A drone's net module slides in from the front, carried by a rail on each side; this is the left one. Datum: the aircraft's centre, on the frame plate's underside, with x forward and y left.
- The frame plate has 4.5 mm holes at x = -60, 0 and 60, y = 126. M4 screws come down through them, reaching 8 mm below the plate.
- The module's plate is 4 mm thick. Its edge is at y = 123 and its middle 19 mm below the datum. Its ears must stop against the rail at x = 90.
- An index plunger with an 8 mm long M6 thread locks that edge from outside at x = 26.
- The module's housing passes 25 mm below the datum.
- A snatch on the tether pulls the module down with 600 N, shared by both rails.
- Crews push the module in by hand, often with dirt about.
- 40 a year.

Half the snatch, 300 N, hangs on the lip under the groove. The lip is 2.85 mm thick and stands out 5.2 mm. Even if only 60 mm of its length bears, right at the tip, it sees 300 × 5.2 / (60 × 2.85² / 6) = 19 MPa, so 6061 is ample.

The rail is milled from flat bar, 14 × 24 mm and 180 mm long, and ends at x = 90 as the stop for the ears. The groove is 4.3 mm high, which gives the plate 0.15 mm above and below. Over the first 12 mm it flares by 2 mm each way, so the plate finds its way in. The lip thins to 0.85 mm at the very mouth and mustn't be used as a step.

Behind the groove 8.8 mm of metal remains, enough for the plunger's whole thread. Two slots above the groove save weight, and lie between the three M4 threads.

The model, in CadQuery:

```python
"""Left rail, from the middle of its top face's inner edge, which lies 118 mm to the left of the brief's datum.

The heights among the constants count from the ground; the frame plate's underside is at 205.
"""

import math
import cadquery as cq

ARM_Z = 223                                   # middle plane of the arms
HEX_AF = 28
DRILL_POINT = 140
LOWER_T = 4
LOWER_TOP = ARM_Z - HEX_AF / 2
LOWER_LOW = LOWER_TOP - LOWER_T
RAIL_Y, RAIL_W, RAIL_L, RAIL_LOW, RAIL_SCREWS, RAIL_SCREW_Y = 118, 14, 180, 181, (-60, 0, 60), 126
GROOVE_DEPTH, GROOVE_PLAY, GROOVE_FLARE = 5.2, 0.15, (12, 2)      # the mouth flares over this length, so much up and down
RAIL_WINDOW = (30, 46, 10, 197)               # centre x, length, height, centre z
CARRIER_T = 4
CARRIER_LOW = 184
LOCK_X = 26
LOCK_THREAD = 6
LOCK_Z = CARRIER_LOW + CARRIER_T / 2
SIDES = (1, -1)


def both_halves(half):
    return half + [(x, -y) for x, y in reversed(half)]


def drilled(diameter, depth, angle=DRILL_POINT):
    """A drilled hole from z = 0 down, with the drill's point."""
    return (
        cq.Workplane("XZ")
        .polyline([(0, 0), (0, -depth - diameter / 2 / math.tan(math.radians(angle / 2))), (diameter / 2, -depth), (diameter / 2, 0)])
        .close()
        .revolve(360, (0, 0, 0), (0, 1, 0))
    )


RAIL_H, RAIL_THREAD = LOWER_LOW - RAIL_LOW, 13.5

half = CARRIER_T / 2 + GROOVE_PLAY
groove = cq.Workplane("XY", origin=(0, 0, LOCK_Z - LOWER_LOW)).box(RAIL_L, 2 * GROOVE_DEPTH, 2 * half)
flare = (
    cq.Workplane("XZ", origin=(RAIL_L / 2, 0, LOCK_Z - LOWER_LOW))
    .polyline(both_halves([(0, half + GROOVE_FLARE[1]), (-GROOVE_FLARE[0], half)]))
    .close()
    .extrude(GROOVE_DEPTH, both=True)
)
windows = (
    cq.Workplane("XZ")
    .pushPoints([(s * RAIL_WINDOW[0], RAIL_WINDOW[3] - LOWER_LOW) for s in SIDES])
    .slot2D(*RAIL_WINDOW[1:3])
    .extrude(RAIL_W, both=True)
)
lock_hole = (
    cq.Workplane("XZ")
    .center(LOCK_X, LOCK_Z - LOWER_LOW)
    .circle(LOCK_THREAD / 2)
    .extrude(RAIL_W, both=True)
)

rail = (
    cq.Workplane("XY", origin=(0, 0, -RAIL_H))
    .box(RAIL_L, RAIL_W, RAIL_H, centered=(True, False, False))
    .cut(groove)
    .cut(flare)
    .cut(windows)
    .cut(lock_hole)
)
for x in RAIL_SCREWS:
    rail = rail.cut(drilled(4, RAIL_THREAD).translate((x, RAIL_SCREW_Y - RAIL_Y, 0)))

result = rail
```
